A robot's wrist joints each have a turning gap that must be closed against grinding dust and splashes (IP54) without noticeable drag, at up to 180°/s and 0 to 50 °C. Measured from the seam toward the housing, the housing's nose offers a seat 83 mm in diameter from 0.8 to 3.3 mm, ending at a shoulder of 85 mm; on the other side a smooth plastic ring of 84 mm diameter turns against it, from 0.3 mm on the housing's side to 9 mm the other way. The part must come off for service without opening the joint, and 1,800 are needed a year.

An endless rubber band can be stretched over the joint from outside and grips by its own pull, so it needs no groove and no fastener. NBR withstands the grease on its lip, and the band is compression moulded.

It must hold fast on one side and slide on the other. The root is moulded at 82 mm and stretched by 1.0 mm onto its 83 mm seat, 2.5 mm wide. The lip is moulded at 82.6 mm and stretched by 1.4 mm onto the 84 mm ring, but touches over only 1.4 mm, which keeps drag low.

Between them the skirt is hollowed to 83.6 mm and only 1 mm thick. Without that hollow the band would bear on the ring's edge, and lip and root could not both press. The outside is a plain 85.6 mm cylinder, slightly proud of the housing.

CAD program (FreeCAD, mm):

```python
"""Wrist seam band."""

import FreeCAD as App
import Part
from FreeCAD import Vector

BAND_STRETCH = 1.4
ROOT_STRETCH = 1

SEAM_GAP, BAND_THICK, BAND_PROUD, RING_SHOWN = 0.8, 1.5, 0.3, 6.4
BAND_SEAT = 1
BAND_SEAT_DEPTH = 2.5
LIP_WIDTH = 1.4
LIP_HEIGHT = 0.5
RING_THICK = 1

d = 85
neck = 9

neck_d = d - 2 * BAND_THICK
land = neck_d + 2 * RING_THICK
band_seat = d - 2 * BAND_SEAT


def half_section(loop):
    points = [Vector(diameter / 2, 0, z) for diameter, z in loop]
    return Part.Face(Part.makePolygon(points + points[:1]))


def turned(loop):
    return half_section(loop).revolve(Vector(0, 0, 0), Vector(0, 0, 1), 360)


grip, lip, outside = band_seat - ROOT_STRETCH, land - BAND_STRETCH, d + 2 * BAND_PROUD
edge, root, hollow = RING_SHOWN - neck, SEAM_GAP + BAND_SEAT_DEPTH, lip + 2 * LIP_HEIGHT

result = turned([(lip, edge), (outside, edge), (outside, root), (grip, root), (grip, SEAM_GAP), (hollow, SEAM_GAP),
                 (hollow, edge + LIP_WIDTH + LIP_HEIGHT), (lip, edge + LIP_WIDTH)])
Part.show(result)
```
